- Upper plate of the box that joins a manipulator's inner link to its slew bearing housing.
- Datum: the slew axis, with x along the link. At x = 200 mm stands the link's steel end flange, 170 mm wide, to which the plate is joined for good.
- The housing's spigot, 115.8 mm in diameter, stands 12.2 mm above a 124 mm shoulder. The plate rests on the shoulder, and a 132 mm cap must clamp it there without landing on the spigot.
- Below, a brake cylinder is centred at x = 152 mm. Its four M6 socket screws, on a 56.5 mm square, are driven from above with a straight key.
- A 10 mm air hose passes at x = 112 mm, y = 0, in a grommet for an 18 mm hole.
- A check valve with an M8 stud, 10 mm long, stands at x = 135, y = 50 mm.
- Load: 30 kN along x at the spigot, at worst, and 1.6 kN of weight.
- Quantity: 40 a year.

A flat plate does all this, so it's laser-cut from 12.7 mm S235, which welds to the flange. The thickness follows from the clamp: 12.7 mm over a 12.2 mm spigot leaves 0.5 mm for the cap to draw on.

The bore is 116 mm and is milled, because it locates the arm. The plate is 146 mm wide, so 15 mm stays on each side of the bore. There 30 kN over 2 x 15 x 12.7 mm gives 79 MPa, a third of S235's yield. The nose ends 80 mm from the axis, and its corners are cut off at 45 degrees, since they would only add bulk.

Four 12 mm holes stand over the brake's screws; the 10 mm heads pass through them as well as the key. The hose has its 18 mm hole, and the valve's M8 is tapped right through.

CAD program (build123d, mm):

```python
"""Head roof."""

import math
from build123d import *

PLATE = 12.7
PITCH = {4: 0.7, 5: 0.8, 6: 1, 8: 1.25, 10: 1.5, 12: 1.75, 16: 2, 20: 2.5, 24: 3, 9.73: 0.907, 13.16: 1.337, 16.66: 1.337, 26.44: 1.814}
HEAD_ROOF_BORE = 116
BRAKE_TG = 56.5
SLEW_BRAKE_R = 152
HEAD_L = 200
HEAD_NOSE = 80
BOX_HALF = 73
BOX_CORNER = 41
DRIVER_HOLE = 12
HOSE_HOLE, HOSE_HOLE_D, CHECK_AT = (112, 0), 18, (135, 50)
Z = Vector(0, 0, 1)
UP = (Align.CENTER, Align.CENTER, Align.MIN)


def on(at, way=Z, x=None):
    """A place whose z points along way."""
    return Plane(origin=at, z_dir=way, x_dir=x).location


def corners(dx, dy, z=0, x=0):
    return [Vector(x + a * dx / 2, b * dy / 2, z) for a, b in ((1, 1), (-1, 1), (-1, -1), (1, -1))]


def boss(d, at, way, length, mode=Mode.ADD):
    with Locations(on(at, way)):
        Cylinder(d / 2, length, align=UP, mode=mode)


def bore(d, at, way, length):
    boss(d, at, way, length, Mode.SUBTRACT)


def drilled(at, way, d, depth, **more):
    return dict(at=list(Vector(at)), along=list(Vector(way)), d=d, depth=depth, **more)


def tapped(at, way, d, length, blind=False, depth=None, pitch=None):
    """A thread through a wall of this length, or so far into the solid."""
    pitch = pitch or PITCH[d]
    core = round(d - pitch, 1) if d - pitch < 13 else round(2 * (d - pitch)) / 2
    length = round(length + (0 if blind else 2 * pitch), 1)
    return drilled(at, way, core, depth or round(length + 2 * pitch + 0.3 * core, 1), tap=d, tap_depth=length, pitch=pitch)


def drill(holes):
    """Cuts drilled holes with their points, threads and reamed lengths."""
    for hole in holes:
        r, point = hole["d"] / 2, 0 if hole.get("angle") == 180 else 0.3 * hole["d"]
        wide = hole.get("tap", hole.get("ream", hole["d"])) / 2
        steps = [(wide, 0), (wide, hole["tap_depth"]), (r, hole["tap_depth"])] if "tap" in hole else [(wide, 0)]
        with BuildSketch(Plane.XZ) as half:
            Polygon((0, 0), *steps, (steps[-1][0], hole["depth"] - point), (0, hole["depth"]), align=None)
        add(on(hole["at"], hole["along"]) * Solid.revolve(half.sketch.face(), 360, Axis.Z), mode=Mode.SUBTRACT)


def box_outline(length, nose, inset=0):
    """Corners of the plate's plan, from the link's flange round the slew axis and back."""
    half, end, cut = BOX_HALF - inset, inset - nose, BOX_CORNER - inset * (2 - math.sqrt(2))
    return [(length, half), (end + cut, half), (end, half - cut), (end, cut - half), (end + cut, -half), (length, -half)]


def box_plate(length, nose, housing):
    """The plate's plan with its bore, which sits on a jig's mandrel while the plate is welded to the link's flange."""
    with BuildSketch() as plan:
        Polygon(*box_outline(length, nose), align=None)
        fillet(plan.vertices().filter_by(lambda v: v.X < 0), 4)
        Circle(housing / 2, mode=Mode.SUBTRACT)
    return plan.sketch


HEAD_ROOF_HOLES = [tapped((*CHECK_AT, PLATE), -Z, 8, PLATE)]

with BuildPart() as plate:
    extrude(box_plate(HEAD_L, HEAD_NOSE, HEAD_ROOF_BORE), PLATE)
    for at in corners(BRAKE_TG, BRAKE_TG, x=SLEW_BRAKE_R):
        bore(DRIVER_HOLE, at, Z, PLATE)
    bore(HOSE_HOLE_D, (*HOSE_HOLE, 0), Z, PLATE)
    drill(HEAD_ROOF_HOLES)

result = plate.part
```
